Three motors that drive a robot's wrist hang behind its forearm, and this part holds them there. The forearm's open rear flange is 112 mm wide and reaches from 126 below its axis to 154 above; it has M5 threads 47 mm to either side at heights −105, −20, 56 and 132, and 6 mm pins at height −62 on the right, seen from behind, and 94 on the left. Each motor is 75 mm square, weighs 3.6 kg, and has a 60 mm spigot and, through its 8 mm flange, four holes for M5 screws on an 85 mm circle. One sits on the axis, one 112.5 above and one 85 below, with mounting faces 19, 19 and 9 mm behind the flange. The outer two drive belts: they must shift 3 mm inward for fitting and 1.5 mm outward under 120 N. From the left a key must reach a coupling screw 9 mm behind the flange and 11 above the axis. Yearly need: 500.

The two depths of motor face settle the blank: a 19 mm plate of 6061, milled from both sides, with its lower part cut back to 9 mm. At 500 a year that needs no tooling beyond fixtures.

The middle motor is fixed, so it gets a bored 60 mm seat and M5 threads. The outer two sit in slots 60.2 mm wide with 4.5 mm of travel. Their screws also pass through slots, in webs only 3 mm thick, and behind each web a pocket 8.2 mm wide keeps an 8 mm nut from turning. Motor flange, web and nut add up to 8 + 3 + 4.7 = 15.7 mm, right for an M5 × 16, and the fitter tightens it from behind with one key while the belt is under pull. The nuts' seats are weak: each nut bears only on the two edges of its slot, on 15 mm² at most and on 5 mm² if it is chamfered. A fully tightened M5 pulls 7 kN and would press 470 MPa or more into 6061, which yields at 275. The drawing therefore limits these eight screws to 1 N m, with thread locker. That gives about 1 kN each and at most 200 MPa, and at a friction of 0.15 a motor's four screws still hold 600 N against the belt's 120 N.

An 8.5 mm hole runs in from the edge to the coupling screw. Its mouth is tapped M10 for a plug. The two dowel holes are held within 0.03 mm, since they place the fixed motor in line with its shaft. Even so, two round pins may not both go in: the 6.03 mm holes leave an m6 pin as little as 0.018 mm of play, and their distance can be 0.03 mm out. The forearm's designer is therefore asked to make the lower pin a diamond pin, with its lands square to the line between the two. With a g6 head, 5.996 mm at most, and lands 1.5 mm wide, it can shift √(3.015² − 2.998² + 0.75²) − 0.75 = 0.065 mm either way along that line. That covers 0.03 mm in the plate and as much in the forearm, and the plate's holes stay round.

The part in build123d (millimetres):

```python
"""Motor plate, placed as on the forearm: x runs forward along its axis, y to the left and z up; the flange's face lies at x = -127."""

import math
from dataclasses import dataclass, replace
from build123d import *

PITCH = {3: 0.5, 4: 0.7, 5: 0.8, 6: 1, 8: 1.25, 10: 1.5, 12: 1.75}
CLEARANCE = {3: 3.4, 4: 4.5, 5: 5.5, 6: 6.6, 8: 9, 10: 11}
COUNTERBORE = {3: 6.5, 4: 8, 5: 10, 6: 11, 8: 15, 10: 18}
WAYS = {"+X": (1, 0, 0), "-X": (-1, 0, 0), "+Y": (0, 1, 0), "-Y": (0, -1, 0), "+Z": (0, 0, 1), "-Z": (0, 0, -1)}
LEAD_IN = 0.5
DRILL_POINT = 1 / math.tan(math.radians(118 / 2))


def facing(way, x=0, y=0, z=0, turn=0):
    """A face at x, y, z that looks that way. Its own x is the piece's x, or z if it looks along x."""
    plane = Plane((x, y, z), WAYS["+Z" if "X" in way else "+X"], WAYS[way])
    return Plane(plane.location * Rot(0, 0, turn))


def polar(radius, angle, x=0, y=0):
    return x + radius * math.cos(math.radians(angle)), y + radius * math.sin(math.radians(angle))


def ring(pcd, count, start=0):
    return tuple(polar(pcd / 2, start + 360 * k / count) for k in range(count))


def behind(plane):
    """The same face, seen from its other side."""
    return Plane(plane.origin, plane.x_dir, -plane.z_dir)


@dataclass(frozen=True)
class Holes:
    """Equal holes that go into a face: "drill", "tap", "ream", "mill", or "bore" for a seat with a lead-in."""
    plane: Plane
    d: float
    depth: float
    kind: str = "drill"
    spots: tuple = ((0, 0),)
    through: bool = False
    sink: tuple = None  # counterbore: diameter, depth
    fine: float = 0  # a thread's pitch, if it isn't the coarse one
    pointed: bool = False  # it ends in the drill's point

    @property
    def pitch(self):
        return (self.fine or PITCH[self.d]) if self.kind == "tap" else 0

    def raised(self, by):
        """The same holes, begun so far over their face."""
        return replace(self, plane=self.plane.offset(by), depth=self.depth + by)


@dataclass(frozen=True)
class Screws:
    """A screwed joint. plane: the tapped face; grip: from there to the heads; sink: depth of the counterbores."""
    plane: Plane
    spots: tuple
    size: int
    length: int
    grip: float
    sink: float = 0
    standard: str = "ISO4762"

    def tapped(self, plane=None, through=0):
        depth = through or math.ceil(self.length - self.grip + 1.5 * PITCH[self.size])
        return Holes(plane or self.plane, self.size, depth, "tap", self.spots, bool(through))

    def clear(self, plane=None, thick=0):
        sink = (COUNTERBORE[self.size], self.sink) if self.sink and not thick else None
        thick = thick or self.grip + self.sink
        return Holes((plane or self.plane).offset(thick), CLEARANCE[self.size], thick, "drill", self.spots, True, sink)

    def places(self, frame):
        return [frame * self.plane.location * Pos(x, y, self.grip) for x, y in self.spots]


@dataclass(frozen=True)
class Dowels:
    """Pins across a joint. plane: the face that they are driven into, by half their length."""
    plane: Plane
    spots: tuple
    d: int
    length: int

    def tight(self, plane=None):
        return Holes(plane or self.plane, self.d, self.length / 2, "ream", self.spots)

    def free(self, plane=None, through=0):
        spots = tuple((x, -y) for x, y in self.spots)
        return Holes(behind(plane or self.plane), self.d + 0.03, through or self.length / 2, "ream", spots, bool(through))

    def places(self, frame):
        return [frame * self.plane.location * Pos(x, y, -self.length / 2) for x, y in self.spots]


@dataclass(frozen=True)
class Motor:
    """A servo motor; its flange lies on z = 0 and its shaft points up."""
    name: str
    side: float
    corner: float  # diameter over the corners
    seams: tuple  # where stator, brake, resolver, end cap and its lid finish
    tail: float  # side of the end cap
    cap: tuple  # boss on the end: diameter, height; and the same of the button on it
    spigot: float
    shaft: tuple  # diameter, length
    key: tuple  # DIN 6885 A: width, height over the shaft, from z, to z
    socket: float  # behind the flange
    screws: Screws
    grams: tuple  # stator, brake, resolver, rotor, bearing
    bearing: int


WRIST_MOTOR = Motor("AC servo motor 75, 400 V 0.8 kW 5200 rpm 1.5 N m, shaft end tapped M5, with 24 V brake, resolver and winding thermistor", 75, 98, (96, 130, 154, 186, 192), 75, (58, 6, 8, 2), 60, (14, 30), (5, 2, 7, 23), 26,
                    Screws(Plane.XY, ring(85, 4, 45), 5, 16, 8), (2200, 450, 200, 700, 30), 6002)
FORE_REAR = -127
FORE_FLANGE = 112, 276, 20, 14  # width, height, corner, middle
PLATE_BACK, PLATE_STEP, PLATE_STEP_Z = -146, -136, -44  # the rear wall is a plate of its own, so that the belts go in
MOTOR_4, MOTOR_5, MOTOR_6 = facing("+X", PLATE_STEP, 0, -85), facing("+X", PLATE_BACK, 0, 112.5), facing("+X", PLATE_BACK)
PLATE_SCREWS = Screws(facing("-X", FORE_REAR), tuple((z, y) for z in (-105, -20, 56, 132) for y in (-47, 47)), 5, 12, 4, FORE_REAR - PLATE_BACK - 4)
PLATE_DOWELS = Dowels(PLATE_SCREWS.plane, ((-62, -47), (94, 47)), 6, 12)  # in the forearm; the lower is to be a diamond pin, its lands square to the line between the two
SLIDE_IN, SLIDE_OUT, SLIDE_PLAY, SLIDE_WEB = 3, 1.5, 0.2, 3
# These nuts bear only on the edges of their slots: their eight screws get 1 N m, and thread locker
MOTOR_NUT, NUT_POCKET = (5, 8, 4.7), 16  # the pocket's length; its sides keep the nut from turning
COUPLING_SCREWS, COUPLING_SCREW_R = (-136, -109), 11
ACCESS_THREAD = Holes(facing("+Y", COUPLING_SCREWS[0], FORE_FLANGE[0] / 2, COUPLING_SCREW_R), 10, 10, "tap")  # a key reaches the coupling's rear screw through it
ACCESS_WAY = Holes(ACCESS_THREAD.plane, 8.5, 31, through=True)


def outline(corners, radius=0):
    """A face through corners (x, y); a third number, or else radius, rounds a corner."""
    with BuildSketch() as sketch:
        with BuildLine():
            Polyline(*[c[:2] for c in corners], close=True)
        make_face()
        for x, y, *own in corners:
            if r := (own or [radius])[0]:
                fillet(sketch.vertices().sort_by_distance((x, y, 0))[0], r)
    face = sketch.face()
    return face if face.normal_at().Z > 0 else -face


def teardrop(x0, r0, x1, r1, grow=0):
    """Two circles on x, and the tangents between them."""
    angle = math.degrees(math.acos((r0 - r1) / (x1 - x0)))
    a, b, c, d = polar(r0 + grow, angle, x0), polar(r0 + grow, -angle, x0), polar(r1 + grow, -angle, x1), polar(r1 + grow, angle, x1)
    return Face(Wire([Edge.make_three_point_arc(a, (x0 - r0 - grow, 0), b), Edge.make_line(b, c), Edge.make_three_point_arc(c, (x1 + r1 + grow, 0), d), Edge.make_line(d, a)]))


def drill(*patterns):
    for holes in patterns:
        r, depth = holes.d / 2, holes.depth
        corners = [(r, 0), (r, -depth)]
        if holes.kind == "bore":
            corners[:1] = (r + LEAD_IN, 0), (r, -LEAD_IN)
        if holes.sink:
            corners[:1] = (holes.sink[0] / 2, 0), (holes.sink[0] / 2, -holes.sink[1]), (r, -holes.sink[1])
        if holes.kind == "tap" and not holes.through:
            core = r - holes.pitch / 2
            corners += (core, -depth), (core, -depth - 2 * holes.pitch)
        if holes.kind == "ream" and not holes.through:
            corners += (r - 0.1, -depth), (r - 0.1, -depth - 0.5)
        floor_r, floor = corners[-1]
        tool = Solid.revolve(Plane.XZ * outline(((0, 0), *corners, (0, floor - DRILL_POINT * floor_r * holes.pointed))), 360, Axis.Z)
        with Locations(holes.plane), Locations(*holes.spots):
            add(tool, mode=Mode.SUBTRACT)


def rear_outline():
    """The forearm's rear flange and the motor plate, in y and z."""
    wide, high, corner, middle = FORE_FLANGE
    low, top, half = middle - high / 2, middle + high / 2, wide / 2
    return outline(((-half, low, corner), (0, low - 2, 200), (half, low, corner), (half, top, corner), (0, top + 2, 200), (-half, top, corner)))


def slide_middle(motor):
    """A belted motor's face, half way along its slots."""
    return Plane(motor.location * Pos(math.copysign(SLIDE_IN - SLIDE_OUT, -motor.origin.Z) / 2, 0))


def slide_slot(d):
    half, r = (SLIDE_IN + SLIDE_OUT) / 2, (d + SLIDE_PLAY) / 2
    return teardrop(-half, r, half, r)


def nut_pocket():
    r = (MOTOR_NUT[1] + SLIDE_PLAY) / 2
    return teardrop(r - NUT_POCKET / 2, r, NUT_POCKET / 2 - r, r)


PLATE_THICK = FORE_REAR - PLATE_BACK
SLIDES = slide_middle(MOTOR_4), slide_middle(MOTOR_5)
PLATE_SEAT = Holes(behind(MOTOR_6), WRIST_MOTOR.spigot, PLATE_THICK, "bore", through=True)
MOTOR_PLATE_HOLES = WRIST_MOTOR.screws.tapped(PLATE_SEAT.plane), PLATE_SCREWS.clear()

with BuildPart() as plate:
    extrude(Plane.YZ.offset(PLATE_BACK) * rear_outline(), PLATE_THICK)
    with Locations((PLATE_STEP, 0, PLATE_STEP_Z)):
        Box(20, 130, 100, align=(Align.MAX, Align.CENTER, Align.MAX), mode=Mode.SUBTRACT)
    for face in SLIDES:
        extrude(face * slide_slot(WRIST_MOTOR.spigot), PLATE_THICK, mode=Mode.SUBTRACT)
        for spot in WRIST_MOTOR.screws.spots:
            extrude(face * Pos(*spot) * slide_slot(MOTOR_NUT[0]), SLIDE_WEB, mode=Mode.SUBTRACT)
            extrude(face * Pos(*spot, SLIDE_WEB) * nut_pocket(), PLATE_THICK, mode=Mode.SUBTRACT)
    drill(PLATE_SEAT, *MOTOR_PLATE_HOLES, PLATE_DOWELS.free(through=PLATE_THICK), ACCESS_WAY, ACCESS_THREAD)

result = plate.part
```
